Each of the four rotors of a toy drone for rooms and gardens turns on a thin vertical shaft that carries a plastic gear at the bottom and a plastic propeller adapter at the top. Measured from the body's seam, the gear's hub (1.46 mm bore) lies from z = −12.2 to −8.4; two sintered bushes of 1.5 mm bore run from −7.9 to −5.4 and from 11 to 13.5; the adapter's blind bore is 1.42 mm from 13.5 to 16.3, then 1.21 mm up to its floor at 19.8. The gear goes on first, over the top end, and the shaft then enters the bushes from below. It turns at 6,300 rpm with up to 8 mN m and 0.44 N of upward pull, and 400,000 are needed a year.

400,000 short pins a year with a head and a step suit cold heading from wire, with no chips. Stainless 420 can be hardened afterwards, which a shaft in sintered bushes needs, and it resists rust in damp grass.

The running part is ground to 1.46 mm, 0.04 mm under the bushes' bore. At 8 N mm even its thinnest section, 1.25 mm, sees a shear stress of only 16 x 8 / (π x 1.25³) = 21 MPa, so wear and straightness matter more than strength.

Under the gear the shaft is 1.5 mm and knurled, because a smooth press fit in plastic creeps and slips. A head of 2.4 x 0.7 mm stops the gear from sliding off below.

From z = 16 the tip steps down to 1.25 mm and is knurled for the adapter. At that size the knurl passes the bushes without scoring them. The tip ends at z = 19.8, on the floor of the adapter's bore, so the length of the shaft sets the end play and not the force of the press.

The model, in CadQuery:

```python
"""Rotor shaft, knurled under the gear and at the tip; the knurls are drawn plain, at their outside diameter."""

import cadquery as cq

HOUSING_Z = -7.4
TUBE_TOP = 13
BUSH_FLANGE_T = 0.5
SHAFT_BORE, SHAFT_D, SHAFT_TIP, SHAFT_HEAD, SHAFT_HEAD_T = 1.5, 1.46, 1.25, 2.4, 0.7
END_PLAY = 0.5  # the adapter is pressed until the shaft's tip meets the floor of its bore
GEAR_HUB_L = 3.8
GEAR_TOP = HOUSING_Z - BUSH_FLANGE_T - END_PLAY
ADAPTER_Z = TUBE_TOP + BUSH_FLANGE_T
SHAFT_STEP, SHAFT_TOP = ADAPTER_Z + 2.5, ADAPTER_Z + 6.3  # the shaft steps down inside the adapter, clear of the worst bending


def shaft_profile():
    """Radius and height, from the head to the tip."""
    seat = GEAR_TOP - GEAR_HUB_L
    return [(0, seat - SHAFT_HEAD_T), (SHAFT_HEAD / 2 - 0.2, seat - SHAFT_HEAD_T), (SHAFT_HEAD / 2, seat - SHAFT_HEAD_T + 0.2), (SHAFT_HEAD / 2, seat), (SHAFT_BORE / 2, seat),
            (SHAFT_BORE / 2, GEAR_TOP), (SHAFT_D / 2, GEAR_TOP), (SHAFT_D / 2, SHAFT_STEP), (SHAFT_TIP / 2, SHAFT_STEP + 0.3), (SHAFT_TIP / 2, SHAFT_TOP - 0.3),
            (SHAFT_TIP / 2 - 0.1, SHAFT_TOP), (0, SHAFT_TOP)]


shaft = cq.Workplane("XZ").polyline(shaft_profile()).close().revolve(360, (0, 0, 0), (0, 1, 0))

result = shaft
```
